- Upright side of a toy car. It carries the ends of both axles and two sloping body panels. The same piece serves left and right: 40,000 a year.
- Datum: the deck's top face, over the rear axle; x forward.
- Axles: 2 mm steel, turning, at x 0 and 70, 6.2 mm below the deck face.
- Deck: 3 mm thick, with openings 3.2 mm wide, 13 long at x 0 and 13.2 at x 70. Screws, 7 long with 2.3 mm thread, come up through it at x 15.5 and 52.
- Nose panel, 3 mm thick: screw at (77.1, 12), slope 24° down to the front. The panel has a 5 mm gap, 3 to 8 mm up the slope from the screw.
- Tail panel, 3 mm thick: screw at (−4, 28), slope 14° up to the rear. Its 5 mm gap is 3 to 8 mm down the slope.
- An antenna wire and two 1 mm leads cross under the frame at x 33 to 38. A connector 4 mm high is tied on there.
- A leaning child: 40 N on a panel. If one wheel, outside this frame, carries it all, its axle levers up to 55 N onto the frame.

Axles, deck and panels all meet this part edge-on, so one laser-cut profile in 3 mm plywood can locate them all.

Two lugs, 13 mm wide and 9 mm long, drop through the deck. The axles run straight in the wood, in drilled 2.1 mm holes. With 55 N on a bearing the pressure is 55 / (2 × 3) = 9 MPa.

Screws enter the edges in slits 1.6 mm wide, so the 2.3 mm thread bites on both sides. A 7 mm screw through a 3 mm sheet reaches 4 mm in; the slits are 4.5 mm deep.

On each slope a tab 4.8 mm long stands in the panel's gap and takes the push along the slope, which spares the screw.

An arch 4 mm high in the lower edge passes the wire and leads. The 4 mm bar between the arch and the window above it matches the connector's height, so a cable tie holds both.

The part in FreeCAD (millimetres):

```python
"""Side frame, drawn lying flat: x forward from the rear axle, y up from the deck's top face, z through the sheet."""

import FreeCAD as App
import Part
from FreeCAD import Vector
from math import cos, radians, sin

PLY = 3
TAB_PLAY = 0.2
LONG_SCREW = 7
SLIT_W = 1.6
TIP_ROOM = 0.5
WHEELBASE = 70
AXLE_HOLE_D = 2.1  # drilled
AXLE_DROP = 6.2
AXLES = (0, WHEELBASE)
LUG_W, LUG_H, LUG_R = 13, 9, 3
FRAME_SCREWS = (15.5, 52)
FRAME_TIP, NOSE_SLOPE, NOSE_RAMP = 104, 24, 51.5
NOSE_SCREW_UP = 29.5
NOSE_SCREW = (FRAME_TIP - NOSE_SCREW_UP * cos(radians(NOSE_SLOPE)), NOSE_SCREW_UP * sin(radians(NOSE_SLOPE)))
TAIL_SCREW, TAIL_SLOPE, TAIL_RAMP = (-4, 28), 14, 30
PANEL_GAP = (3, 8)
FRAME_WAIST = (26, 13)
FRAME_BACK = [(-40, 25.5), (-36, 15), (-22.5, 8.5), (-22.5, 6), (-27, 0)]
FRAME_ARCH = [(19.5, 0), (23.5, 4), (39, 4), (45, 0)]
FRAME_WINDOWS = [
    [(-28.5, 27.5), (-31, 24), (-30, 19), (-20, 15), (-6.5, 22)],
    [(-14.5, 10.5), (-14.5, 7), (-0.5, 7), (10.5, 14), (2, 20)],
    [(32.5, 8), (69, 8), (56.5, 14.5)],
]


def on_slope(screw, slope, up, out=0):
    """A point of the side frame: so far up the ramp from a panel's screw, and so far out of it."""
    a = radians(slope)
    return (screw[0] - up * cos(a) + out * sin(a), screw[1] + up * sin(a) + out * cos(a))


def panel_tab(screw, slope, low, high):
    low, high = low + TAB_PLAY / 2, high - TAB_PLAY / 2
    return [on_slope(screw, slope, up, out) for up, out in ((low, 0), (low, PLY), (high, PLY), (high, 0))]


def slit_depth(screw_length):
    return screw_length - PLY + TIP_ROOM


def plate(points):
    """A flat piece of the sheet's thickness with the given outline."""
    corners = [Vector(x, y, 0) for x, y in points]
    return Part.Face(Part.makePolygon(corners + corners[:1])).extrude(Vector(0, 0, PLY))


def lug(x):
    box = Part.makeBox(LUG_W, LUG_H, PLY, Vector(x - LUG_W / 2, -LUG_H, 0))
    corners = [
        e for e in box.Edges
        if e.BoundBox.ZLength > PLY / 2 and abs(e.CenterOfMass.y + LUG_H) < 0.01
    ]
    return box.makeFillet(LUG_R, corners)


frame = plate([
    (FRAME_TIP, 0),
    *panel_tab(NOSE_SCREW, NOSE_SLOPE, *PANEL_GAP),
    on_slope(NOSE_SCREW, NOSE_SLOPE, NOSE_RAMP - NOSE_SCREW_UP),
    FRAME_WAIST,
    *panel_tab(TAIL_SCREW, TAIL_SLOPE, -PANEL_GAP[1], -PANEL_GAP[0]),
    on_slope(TAIL_SCREW, TAIL_SLOPE, TAIL_RAMP),
    *FRAME_BACK,
    *FRAME_ARCH,
])
frame = frame.multiFuse([lug(x) for x in AXLES]).removeSplitter()

cuts = [Part.makeCylinder(AXLE_HOLE_D / 2, PLY, Vector(x, -AXLE_DROP, 0)) for x in AXLES]
cuts += [plate(window) for window in FRAME_WINDOWS]
depth = slit_depth(LONG_SCREW)
for x in FRAME_SCREWS:
    cuts.append(Part.makeBox(SLIT_W, depth, PLY, Vector(x - SLIT_W / 2, 0, 0)))
for screw, slope in ((NOSE_SCREW, NOSE_SLOPE), (TAIL_SCREW, TAIL_SLOPE)):
    slit = Part.makeBox(SLIT_W, 2 * depth, PLY, Vector(-SLIT_W / 2, -depth, 0))
    slit.rotate(Vector(0, 0, 0), Vector(0, 0, 1), -slope)
    slit.translate(Vector(screw[0], screw[1], 0))
    cuts.append(slit)

result = frame.cut(cuts)
Part.show(result)
```
